This is the housing ring of an outdoor camera pod, between an aluminium back plate and a clear window. Positions are from the plate's centre, y up.

- Plate and window: 64 x 112 mm with 6 mm corners, 28 mm apart. Four M3 screws at 53 x 101 mm run from the window into the plate.
- The window lies on 1.5 mm foam, to be squeezed to 1 mm and no more.
- Inside: a lens of 17 mm diameter at y = -34, and a 56 x 43 mm flash board at y = 23. Flash light must not reach the lens directly.
- A socket nut, 14 mm across, at y = -7.
- The window must come off without disturbing the camera's aim.
- Either side may be hung on a bracket by two M4 threads, at y = -34 and -18, 14 mm from the plate.
- Sun, rain and dew. Sixty a year.

Sixty a year don't pay for a mould, so I print it, in ASA because it stands in the sun.

The wall is 3 mm, which leaves the flash board 1 mm on each side. A 2 mm baffle at y = -16 passes between the lens and the socket nut and keeps the flash out of the lens.

The rim ends at 27 mm, but a 6 mm collar round each window screw reaches the full 28 mm. The window stops on the collars, and the foam keeps its 1 mm.

Two pads, 11 x 30 mm, thicken the side walls. Each has holes for two heat-set M4 inserts from outside, so that either side can be hung, and for one small screw through the back plate. Those screws, with sealant, hold the body when the window is off.

One 5 mm hole, with its centre 4 mm from the plate, runs up through the bottom wall and the baffle, to let both chambers drain and breathe downward. A 2 mm hole would be too small to drain: surface tension holds 4 x 0.072 / (1000 x 9.81 x 0.002) = 0.015 m of water over it, so with 3 mm of that in the wall, about 12 mm could stand inside. Over 5 mm it holds only 6 mm, so in an upright pod about 3 mm can stand on the bottom wall and 4 mm on the baffle, well below the flash board, though the socket nut's lower edge, about 1 mm above the baffle, gets wet. The hole reaches no further than 6.5 mm from the plate, which is behind the flash board's face, so the flash can't shine through it into the lens.

CAD program (build123d, mm):

```python
"""Pod body. Two screws and a bed of sealant hold it to the back, so that the camera keeps its aim when the window is off."""

from build123d import *

CLEAR = {3: 3.4, 4: 4.5, 5: 5.5, 6: 6.6, 8: 9, 10: 11}  # clearance holes, ISO 273
PILOT_HOLE = 2.3
SEAL_GAP = 1
SEAL_COLLAR = 6
POD_W = 64
POD_H = 112
POD_D = 28
POD_R = 6
POD_WALL = 3
POD_FIX, POD_BOSS_R, POD_PAD, POD_BAFFLE_Y = (53, 101), 5, (11, 30), -16
PIVOT_Y = -34
LOCK_R = 16
INSERT_HOLE = 5
INSERT_DEPTH = 9
POD_RIM, POD_BACK_SCREW_Y, POD_WEEP = POD_D - SEAL_GAP, PIVOT_Y + LOCK_R / 2, (5, 15, 4)  # weep hole: diameter, x, height
X, Y, Z = Vector(1, 0, 0), Vector(0, 1, 0), Vector(0, 0, 1)
STANDING = (Align.CENTER, Align.CENTER, Align.MIN)


def aim(at, way, across=None):
    """A place whose z points along way."""
    return Plane(at, x_dir=across, z_dir=way).location


def corners(size, x=0, y=0):
    """The four corners of a rectangle about (x, y)."""
    return [(x + sx * size[0] / 2, y + sy * size[1] / 2) for sx in (-1, 1) for sy in (-1, 1)]


def pair(pitch, x=0, y=0, along="x"):
    """Two points, pitch apart about (x, y)."""
    return [(x + s * pitch / 2, y) if along == "x" else (x, y + s * pitch / 2) for s in (-1, 1)]


def boss(d, height, way, places):
    """Round bosses that rise from the places along way."""
    with Locations(*[aim(p, way) for p in places]):
        Cylinder(d / 2, height, align=STANDING)


def drill(d, depth, way, places):
    """Holes that start at the places and run along way."""
    with Locations(*[aim(p, way) for p in places]):
        Cylinder(d / 2, depth, align=STANDING, mode=Mode.SUBTRACT)


def walls(size, radius, wall, screws, boss_r):
    """The section of a printed wall, with a boss round each screw."""
    with BuildSketch() as section:
        RectangleRounded(*size, radius)
        RectangleRounded(size[0] - 2 * wall, size[1] - 2 * wall, radius - wall, mode=Mode.SUBTRACT)
        with Locations(*screws):
            Circle(boss_r)
    return section.sketch


POD_BACK_SCREWS = pair(POD_W - POD_PAD[0], 0, POD_BACK_SCREW_Y)


def pod_section():
    with BuildSketch() as section:
        add(walls((POD_W, POD_H), POD_R, POD_WALL, corners(POD_FIX), POD_BOSS_R))
        with Locations((0, POD_BAFFLE_Y)):
            Rectangle(POD_W, 2)  # keeps the flash out of the lens
    return section.sketch


weep, weep_x, weep_z = POD_WEEP
with BuildPart() as body:
    with BuildSketch():
        add(pod_section())
        with Locations(*POD_BACK_SCREWS):
            Rectangle(*POD_PAD)  # pads for the inserts
    extrude(amount=POD_RIM)
    boss(SEAL_COLLAR, POD_D, Z, corners(POD_FIX))
    drill(CLEAR[3], POD_D, Z, corners(POD_FIX))
    drill(PILOT_HOLE, 9, Z, POD_BACK_SCREWS)
    drill(weep, POD_H / 2 + POD_BAFFLE_Y + 2, Y, [(weep_x, -POD_H / 2, weep_z)])  # drains and airs both chambers downward; at 2 mm it would hold its water
    for side in (-1, 1):
        drill(INSERT_HOLE, INSERT_DEPTH, -side * X, [(side * POD_W / 2, y, POD_D / 2) for y in (PIVOT_Y, PIVOT_Y + LOCK_R)])

result = body.part
```
